This part ties together the drives, guards, body and legs of a 115 g toy quadcopter. Datum: ground under its centre, z up, nose −y. At each rotor axis (±75,±75), u points outward: 45° in front, 55° from x behind. Screws are 1.4 mm unless stated.

- Gearbox: seat z 38, screws u −3, v ±5.2; tubes 5.8 mm at u 0 to z 55.7, 10.8 mm at u −11.55.
- Motor cover: screw u −24.4. Socket 3.2x4.3x7 at u −19.5, floor z 42.5.
- Guards: on z 46.5, screws (±81.2,±70.3), (±75.5,±82.8).
- Arm covers: meet at z 38, screws u 13.8, u −29.5 and (±37.5,−37.5) or (±39.5,35.3). Lamp boards lie between the last two, top z 37.8.
- Lower body: 1.7 mm screws (±11,−26.3), (±20,24).
- Canopy base: on z 43.5.
- Trim pegs: 1.8 mm at (±44,−48.5), (±50.5,40.3).
- Feet: u 22.
- Loads: 0.5 N lift per rotor; 0.5 m fall.
- 60,000 yearly.

Falling on its feet loads this part far more than 0.5 N of lift does, so arms, towers and outer leg halves are one shell without joints. At 60,000 a year it is injection moulded in ABS, which is tough and takes thread-forming screws. The wall is 0.9 mm, and the sides have 0.7° of draft so that the shell leaves the mould at its seam.

Each tower has a 6.0 mm hole, which centres the 5.8 mm gearbox tube. Bosses for the 1.4 mm screws are 3.2 mm thick with 1.1 mm pilots. The outer cover boss on each arm is braced by a rib, because a landing pulls on it through the cover. The motor socket stands in a pocket with a floor, so pushing a plug in can't push the socket out. Lamp boards press on to pegs, and a notched rib in each arm pinches the leads. The deck is open over the middle, to reach the plugs.

CAD program (build123d, mm):

```python
"""Upper frame."""

import math
from functools import cache
from build123d import *

HALF_BASE = 75                      # rotor shafts stand on a square of 150
FRONT_POD, REAR_POD = -45, 55       # outward direction of the left pods
WALL = 0.9
DRAFT = 0.7
ARM_TOP = 43.5
SEAM = 38
DECK = 46.5
LEG_END = 1.5
FOOTING = 42
BODY_FRONT, BODY_REAR, WAIST = -31.5, 36.85, 25.5
ARM_ROOT, ARM_SCREW_U, KNEE_U = -40, (-29.5, -53), 13.8
TOP_LINE = [(ARM_ROOT, ARM_TOP), (-25, ARM_TOP, 40), (-8, DECK, 30), (14.5, DECK, 11), (24.3, 24, 80), (26.3, -2)]
SEAM_LINE = [(ARM_ROOT, SEAM), (13.3, SEAM, 11), (20.6, 22, 55), (22.4, -2)]
POD_PLAN = [(-27, 6.7, 50), (1.5, 12.6, 12), (19, 3.8, 15), (30, 2.2, 0)]
STRIPE_W, STRIPE_H, KNEE_SLOT = 2.2, 0.35, (8.4, 10.4, 0.8)
BARB_H = 1
SEAM_RISE = [(30, 35), (16, 41.5)]  # the seam climbs toward the nose and tail
PILOT = 1.1
BOSS = 3.2
BIG_CLEAR = 1.95
BIG_BOSS = 3.6
PEG_HOLE = 2
LEAD_IN = 0.3
PLAY = 0.2                          # between mouldings that slip together
BODY_SCREWS = [(11, -26.3), (-11, -26.3), (20, 24), (-20, 24)]
COLLAR_Z = 42.1
BASE_RING_D = 5.6
BASE_RING_H = 0.8
DECK_OPENING = [(6, -27, 1.5), (7, -22.5, 1), (21.8, -22.5, 4), (21.8, 19.5, 3), (15.8, 20, 1), (15.3, 26, 3)]
COVER_BOSS = 37.6
GUSSET_L = 8
MODULE = 0.3
PINION_TEETH = 11
GEAR_TEETH = 66
CENTRES = MODULE * (PINION_TEETH + GEAR_TEETH) / 2
MOTOR_Z = 38
GEAR_WINDOW_R = 6
MOTOR_TUBE_D = 10.8
SHAFT_TUBE_D = 5.8
HOUSING_SCREWS = [(-GEAR_WINDOW_R / 2, side * GEAR_WINDOW_R * math.sin(math.radians(60))) for side in (1, -1)]  # over two of the wheel's windows
TOWER_D, TOWER_TOP = 10.5, 55.2
TOWER_SHOULDER = [(-9.6, 52), (-6.9, TOWER_TOP + 0.3), (20, TOWER_TOP + 0.3)]
LUG_U = -24.4
LUG_SEAT = 45.5
LUG_FOOT = 40.4
SOCKET_U, SOCKET_Z, SOCKET_SIZE, SOCKET_PRESS, SOCKET_SLOT = -19.5, 42.5, (3.2, 4.3, 7), 0.04, 2.4
GUARD_SCREW_R = 7.8
GUARD_SCREW_ANGLES = (-37.5, 86.5)
GUARD_BOSS_Z = 42.2
LED_BOARD_T = 0.8
LED_BOARD_Z = 37
LED_POSTS, LED_POST_D, LED_HOLE, LED_PRESS = (-3.4, 6.1), 2.2, 1.2, 0.08
MOTOR_WIRE = 0.9
LANE = 3.45
LAMP_LANE_Z = 40.4
CLAW_TIP_PEG, TRIM_TIP_PEG = (44, -48.5), (50.5, 40.3)  # in the arms
CORNERS = [(1, -1), (-1, -1), (-1, 1), (1, 1)]  # front left, front right, rear right, rear left
PODS = [Pos(x * HALF_BASE, y * HALF_BASE) * Rot(0, 0, 90 + x * ((REAR_POD if y > 0 else FRONT_POD) - 90)) for x, y in CORNERS]


def tan(degrees):
    return math.tan(math.radians(degrees))


def on_pod(pod, u, v, *more):
    """A point of a pod's own frame (u outward, v across) in the craft's plan."""
    p = (pod * Pos(u, v)).position
    return (p.X, p.Y, *more)


def both_sides(half):
    """Closes the +x half of an outline, given from front to rear, with its mirror image."""
    return [*half, *((-x, y, *r) for x, y, *r in reversed(half))]


def either_side(points):
    return [(side * x, *rest) for x, *rest in points for side in (1, -1)]


def box_outline(x0, x1, y0, y1, radius=0):
    return [(x0, y0, radius), (x1, y0, radius), (x1, y1, radius), (x0, y1, radius)]


def bends(corners, closed):
    """For each corner: its point, the ways in and out, its radius and the angle turned to the left."""
    points = [Vector(c[0], c[1]) for c in corners]
    for i, p in enumerate(points):
        way_in = (p - points[i - 1] if closed or i else points[1] - p).normalized()
        way_out = (points[(i + 1) % len(points)] - p).normalized() if closed or i < len(points) - 1 else way_in
        yield p, way_in, way_out, corners[i][2] if len(corners[i]) > 2 else 0, math.atan2(way_in.cross(way_out).Z, way_in.dot(way_out))


def inset(corners, by, closed=True):
    """The same line moved to its left: inward, for an outline that runs anticlockwise."""
    moved = []
    for p, way_in, way_out, radius, turn in bends(corners, closed):
        q = p + Vector(0, 0, 1).cross(way_in + way_out).normalized() * (by / math.cos(turn / 2))
        moved.append((q.X, q.Y, radius and max(radius - math.copysign(1, turn) * by, 0.1)))
    return moved


def line(corners, closed=True):
    """Straight lines through corners (x, y), rounded where a radius follows."""
    edges, ends = [], []
    for p, way_in, way_out, radius, turn in bends(corners, closed):
        reach = radius * math.tan(abs(turn) / 2)
        ends.append((p - way_in * reach, p + way_out * reach, way_in))
    for i, (start, end, way) in enumerate(ends):
        if (end - start).length > 1e-6:
            edges.append(Edge.make_tangent_arc(start, way, end))
        if closed or i < len(ends) - 1:
            edges.append(Edge.make_line(end, ends[(i + 1) % len(ends)][0]))
    return Wire(edges)


def tapered(corners, z0, z1, draft=DRAFT, at=None):
    """A prism from z0 that narrows toward z1; it has the given outline at the height `at`, or at z0."""
    rate = tan(draft) * math.copysign(1, z1 - z0)
    return Solid.make_loft([Pos(0, 0, z) * line(inset(corners, rate * (z - (z0 if at is None else at)))) for z in (z0, z1)], ruled=True)


def post(x, y, d, z0, z1, draft=DRAFT):
    """A round post or pocket that has the diameter d at its tip z1 and widens toward its root z0."""
    return Solid.make_cone(d / 2 + abs(z1 - z0) * tan(draft), d / 2, abs(z1 - z0), Plane((x, y, z0), z_dir=(0, 0, z1 - z0)))


def pin(x, y, d, z0, z1):
    return Solid.make_cylinder(d / 2, abs(z1 - z0), Plane((x, y, min(z0, z1))))


def pilot(x, y, mouth, end, d=PILOT):
    """The cored hole for a thread-forming screw."""
    return post(x, y, d - abs(end - mouth) * tan(DRAFT), mouth, end)


def under(profile, half, plane=Plane.XZ, floor=-30):
    """All that lies under a side profile, to `half` on each side of its plane."""
    face = Face(line([*profile, (profile[-1][0], floor), (profile[0][0], floor)]))
    return Solid.extrude(plane.offset(-half) * face, plane.z_dir * 2 * half)


def craft_outline(pod_plan):
    front, rear = ([*(on_pod(pod, u, -v, r) for u, v, r in pod_plan), *(on_pod(pod, u, v, r) for u, v, r in reversed(pod_plan))] for pod in (PODS[0], PODS[3]))
    return both_sides([(15, BODY_FRONT, 4), on_pod(PODS[0], -58, -7.7, 50), *front, on_pod(PODS[0], -58, 7.7, 50), (WAIST, -11, 12),
                       (WAIST, 13, 12), (48, 33.5, 60), *rear, (43.5, 42.5, 30), (24, BODY_REAR, 30)])


PLAN = craft_outline(POD_PLAN)
GUARD_SCREWS = [(x * (HALF_BASE + GUARD_SCREW_R * math.cos(math.radians(a))), y * (HALF_BASE + GUARD_SCREW_R * math.sin(math.radians(a)))) for x, y in CORNERS for a in GUARD_SCREW_ANGLES]
ARM_SCREWS = [[on_pod(pod, ARM_SCREW_U[0], 0), on_pod(pod, ARM_SCREW_U[1], 0) if y < 0 else (x * 39.5, 35.3)] for pod, (x, y) in zip(PODS, CORNERS)]
ARM_MIDDLES = [Pos((a[0] + b[0]) / 2, (a[1] + b[1]) / 2) * Rot(0, 0, math.degrees(math.atan2(a[1] - b[1], a[0] - b[0]))) for a, b in ARM_SCREWS]


def diamond(reach, top=50):
    """The middle of the craft, to `reach` along each diagonal."""
    far = reach * math.sqrt(2)
    return tapered([(far, 0), (0, far), (-far, 0), (0, -far)], -30, top, 0)


def beneath(profile, lift=0):
    """All that lies under one of the arms' side profiles, in the whole craft."""
    profile = inset(profile, lift, closed=False)
    return diamond(76, profile[0][1]).fuse(*(pod * under(profile, 16) for pod in PODS)).clean()


def beneath_seam(lift=0):
    hump = both_sides([(x, z + lift) for x, z in SEAM_RISE])
    return beneath(SEAM_LINE, lift).fuse(under(hump, 45)).clean()


def edges_along(solid, height):
    """The edges between a solid's upright sides and the faces that lie at the given end of them: 1 the top, -1 the bottom."""
    sides = [f for f in solid.faces() if abs(f.normal_at().Z * height - math.sin(math.radians(DRAFT))) < 2e-3]
    crown = [f for f in solid.faces() if f.normal_at().Z * height > 0.03]
    return list({e for f in sides for e in f.edges()} & {e for f in crown for e in f.edges()})


def tower(wall):
    """The shroud over a rotor shaft, less a wall; its saddle stands clear of the motor tube."""
    half = TOWER_D / 2 + 0.05 - wall
    with BuildPart() as shroud:
        with BuildSketch(Plane.XY.offset(FOOTING)):
            add(Face(line([(-11 + wall, -half), (half, -half, half - 0.2), (half, half, half - 0.2), (-11 + wall, half)])))
        extrude(amount=TOWER_TOP - wall - FOOTING, taper=DRAFT)
        if wall < WALL:
            fillet(shroud.edges().group_by(Axis.Z)[-1], 0.8 - wall)
            add(post(-CENTRES, 0, MOTOR_TUBE_D + 1.8, TOWER_TOP + 1, 41), mode=Mode.SUBTRACT)
            add(under(TOWER_SHOULDER, TOWER_D), mode=Mode.INTERSECT)
    return shroud.part


@cache
def frame_room(wall):
    """The upper frame's body, less a wall."""
    with BuildPart() as body:
        add(tapered(inset(PLAN, wall), LEG_END - wall, 48, at=SEAM))
        add(beneath(TOP_LINE, -wall), mode=Mode.INTERSECT)
        if not wall:
            fillet(edges_along(body.part, 1), WALL)
        add([pod * tower(wall) for pod in PODS])
    return body.part


def leg_stripe():
    """The raised stripe down the outside of a leg; at the toe it widens to a barb that keeps the foot on."""
    with BuildPart() as stripe:
        add(under(inset(TOP_LINE, STRIPE_H, closed=False), 3))
        add(under(inset(TOP_LINE, -0.4, closed=False), 3), mode=Mode.SUBTRACT)
        barb = tapered(box_outline(12, 30, -1.7, 1.7), LEG_END, LEG_END + BARB_H)
        add(tapered(box_outline(12, 30, -STRIPE_W / 2, STRIPE_W / 2), LEG_END, 48).fuse(barb), mode=Mode.INTERSECT)
    return stripe.part


def housing_boss(u, v):
    """It hangs from the deck, and runs on up the inside of the tower"""
    return post(u, v, BOSS, TOWER_TOP, MOTOR_Z) & tower(WALL / 2).fuse(pin(u, v, 2 * BOSS, MOTOR_Z, DECK - 0.5))


def gusset(screws, middle):
    """Braces an arm's outer boss, which takes the pull of the light cover when the foot is loaded"""
    u = math.dist(*screws) / 2
    rib = tapered(box_outline(u - BOSS / 2 - GUSSET_L, u - 1, -0.35, 0.35), ARM_TOP - 0.5, SEAM, at=SEAM)
    return middle * (rib - under([(u - BOSS / 2 - GUSSET_L - 1, ARM_TOP - WALL), (u - BOSS / 2, SEAM + 0.4), (u, SEAM + 0.4)], 2))


def socket_outline(more=0):
    u, v = ((size - SOCKET_PRESS) / 2 + more for size in SOCKET_SIZE[:2])
    return box_outline(SOCKET_U - u, SOCKET_U + u, -v, v)


def socket_pocket():
    """The motor socket stands on its floor; the leads slip in through a slot from the motor tube's hole"""
    with BuildPart() as pocket:
        add(tapered(socket_outline(), SOCKET_Z, DECK + 1, 0))
        add(tapered(socket_outline(), DECK + 1, ARM_TOP + 0.3, 20, at=ARM_TOP + 0.3))
        add(tapered(box_outline(SOCKET_U - 0.7, -CENTRES, -SOCKET_SLOT / 2, SOCKET_SLOT / 2), SOCKET_Z - 2, DECK + 1, 0))
    return pocket.part


def lead_clip(arm):
    """A rib from an arm's inner boss to its wall, with a notch that pinches the leads"""
    side = -math.prod(CORNERS[arm])
    u = -math.dist(*ARM_SCREWS[arm]) / 2
    rib = tapered(box_outline(u - 0.35, u + 0.35, *sorted((side * 1.2, side * 8))), ARM_TOP - 0.5, SEAM + 0.3, at=SEAM)
    notch = [(-MOTOR_WIRE - LEAD_IN, SEAM + 0.2), (-MOTOR_WIRE, SEAM + 0.7), (-MOTOR_WIRE + 0.03, LAMP_LANE_Z + 1)]
    notch = under([(side * LANE + v, z) for v, z in both_sides(notch)], 20, Plane.YZ)
    return ARM_MIDDLES[arm] * (rib - notch) & frame_room(WALL / 2)


with BuildPart() as frame:
    add(frame_room(0))
    add(frame_room(WALL), mode=Mode.SUBTRACT)
    add(beneath_seam(), mode=Mode.SUBTRACT)
    with Locations(*PODS):
        add(leg_stripe())
        # Bosses for gear housing, motor cover and motor socket
        add([*(housing_boss(u, v) for u, v in HOUSING_SCREWS), post(LUG_U, 0, BOSS, ARM_TOP - 0.3, LUG_FOOT)])
        add(tapered(socket_outline(WALL), DECK, SOCKET_Z - WALL, at=SOCKET_Z - WALL) & under(inset(TOP_LINE, -WALL / 2, closed=False), 5))
        add([*(pilot(u, v, MOTOR_Z, MOTOR_Z + 4.7) for u, v in HOUSING_SCREWS), pilot(LUG_U, 0, LUG_SEAT, LUG_FOOT - 0.3), socket_pocket()], mode=Mode.SUBTRACT)
        # Pilot of the shaft tube, way for the motor tube, and the slot at the head of the leg
        add(pin(0, 0, SHAFT_TUBE_D + PLAY, TOWER_TOP - 2, TOWER_TOP + 1), mode=Mode.SUBTRACT)
        add(pin(-CENTRES, 0, MOTOR_TUBE_D + 0.5, SOCKET_Z - 2, DECK + 1), mode=Mode.SUBTRACT)
        add(tapered(box_outline(*KNEE_SLOT[:2], -KNEE_SLOT[2], KNEE_SLOT[2], 0.5), DECK - 2, DECK + 1, 0), mode=Mode.SUBTRACT)
    # Bosses for guards and light covers
    add([post(x, y, BOSS, DECK - 0.6, GUARD_BOSS_Z) for x, y in GUARD_SCREWS])
    add([pilot(x, y, DECK + 0.2, FOOTING) for x, y in GUARD_SCREWS], mode=Mode.SUBTRACT)
    add([*(post(x, y, BOSS, ARM_TOP - 0.5, COVER_BOSS) for arm in ARM_SCREWS for x, y in arm), *map(gusset, ARM_SCREWS, ARM_MIDDLES), *map(lead_clip, range(4))])
    with Locations(*PODS):
        add(post(KNEE_U, 0, BOSS, DECK, COVER_BOSS) & under(inset(TOP_LINE, -WALL * 0.7, closed=False), 5))
        add(pilot(KNEE_U, 0, COVER_BOSS, ARM_TOP), mode=Mode.SUBTRACT)
    add([pilot(x, y, COVER_BOSS, ARM_TOP - 1.2) for arm in ARM_SCREWS for x, y in arm], mode=Mode.SUBTRACT)
    # Pegged posts for the LED boards
    with Locations(*ARM_MIDDLES):
        board_top, peg = LED_BOARD_Z + LED_BOARD_T, LED_HOLE + LED_PRESS
        for u in LED_POSTS:
            add([post(u, 0, LED_POST_D, ARM_TOP - 0.5, board_top), pin(u, 0, peg, LED_BOARD_Z + 0.2, board_top), post(u, 0, peg - 0.4, LED_BOARD_Z + 0.2, LED_BOARD_Z, 45)])
    # Collars that locate the lower body and carry the body screws' clamp; rings over them locate the canopy base
    add([piece for p in BODY_SCREWS for piece in (post(*p, BIG_BOSS, ARM_TOP - 0.5, COLLAR_Z), post(*p, BASE_RING_D, ARM_TOP - 0.4, ARM_TOP + BASE_RING_H))])
    add([hole for p in BODY_SCREWS for hole in (pin(*p, BIG_CLEAR, COLLAR_Z, ARM_TOP), post(*p, BIG_BOSS + PLAY, ARM_TOP + 2, ARM_TOP, 8))], mode=Mode.SUBTRACT)
    # Opening over the board and its plugs, and holes for the trim's pegs
    with BuildSketch(Plane.XY.offset(ARM_TOP)):
        add(Face(line(both_sides(DECK_OPENING))))
        with Locations(*either_side([CLAW_TIP_PEG, TRIM_TIP_PEG])):
            Circle(PEG_HOLE / 2)
    extrude(amount=-WALL, mode=Mode.SUBTRACT)

result = frame.part
```
